A wafer grinder of 3,600 kg stands on a low plinth: two long side beams joined by five cross members. Design the cross member. One design serves all five places.

- Datum: x from the machine's centreline, heights from the floor.
- The side beams' inner faces stand at x = ±605.85. They reach from 98.4 to 200 high.
- A floor plate and a drip tray lie on top, at 200.
- Two of the members carry the grinder's iron base on seats, from x = ±488 outward. Load on each seat: 3,600 x 9.81 / 4 = 8.8 kN.
- Straight lines cross the three rear members at right angles, 149.2 high: at x = -350 a drain pipe of 50.8 (in the foremost of the three, a hose of 20), and hoses of 20 at -553, -430, 390, 450, 516 and 555. The members also carry these hoses.
- Clean room, with occasional drips of water.
- Quantity: 150 a year.

The member must bridge 1,211.7 between the side beams, carry 8.8 kN near each end and let seven lines through.

I chose S235 box section, 76.2 wide, 101.6 high and 6.35 thick. It fills the height from 98.4 to 200, welds readily to beams and seats, and needs only sawing to length and milling. Black paint protects it.

All the ways lie at mid-height in the two upright walls, so the top and bottom walls, which take most of the bending, stay whole. The drain's way is 60, which leaves 4.6 round the pipe. The hoses' ways are 30, which leaves 5 round each.

Three of the holes lie under the seats, where the shear is greatest. The mean stress through one hole is 8,800 N / (2 x 6.35 x (101.6 - 30)) = 9.7 MPa. The ways at 516 and 555 leave only 9 of wall between them, and this strip takes the lengthwise shear of 39 of the member: 8,800 N x 39 / 83 / (2 x 6.35 x 9) = 36 MPa, where 83 is the lever between the section's tension and compression. S235 yields in shear at 235 / 1.73 = 136 MPa, so the holes need no reinforcement. The front two members get the same holes, though no line uses them. That keeps all five alike.

The part in OpenSCAD (millimetres):

```openscad
// Plinth cross member. x counts from the machine's centreline; z = 0 is the member's mid-height, 149.2 above the floor.

$fn = 96;
eps = 0.1;

HALF = 685;
SKIN = 22;
TUBE = 38.1;  // cover frame
POST_X = HALF - SKIN - TUBE / 2;
STATION_X = 425;  // centring station on the left, spinner on the right

TAIL = 30;       // length of a hose tail
MAIN_HOSE = 20;  // outside of the hoses of 16
HOSE_REACH = TAIL + 10 * MAIN_HOSE + 1;
DRAIN = [-350, 350];
AIR_UNIT_X = -245;
AIR_INLET_X = -77;
MANIFOLD = [230, 40, 55];
MANIFOLD_X = 170;
BOWL_DRAIN = [20, 130];  // on the spinner, whose y runs along x
BEAM_W = 76.2;
BEAM_H = 101.6;
BEAM_WALL = 6.35;
FLOOR_ELBOWS = [
    AIR_UNIT_X + AIR_INLET_X - HOSE_REACH,
    MANIFOLD_X + MANIFOLD[0] / 2 + HOSE_REACH,
    STATION_X + BOWL_DRAIN[1]
];
FLOOR_STEMS = [-430, 390, 450];  // vacuum, and the coolant's flow and return
HOSE_WAY = 30;
DRAIN_HOSE_WAY = 60;

module rounded_rect(w, h, r) {
    offset(r = r) square([w - 2 * r, h - 2 * r], center = true);
}

// Box section along x, centred on the origin.
module tube(length, w, h, wall) {
    rotate([90, 0, 90])
        difference() {
            linear_extrude(height = length, center = true)
                rounded_rect(w, h, 1.5 * wall);
            linear_extrude(height = length + 2 * eps, center = true)
                rounded_rect(w - 2 * wall, h - 2 * wall, 0.5 * wall);
        }
}

// Hole along y through both walls.
module bore(d, x) {
    translate([x, 0, 0])
        rotate([90, 0, 0])
            cylinder(d = d, h = 100, center = true);
}

difference() {
    tube(2 * (POST_X - BEAM_W / 2), BEAM_W, BEAM_H, BEAM_WALL);
    bore(DRAIN_HOSE_WAY, DRAIN[0]);  // the drain
    for (x = concat(FLOOR_STEMS, FLOOR_ELBOWS))
        bore(HOSE_WAY, x);
}
```
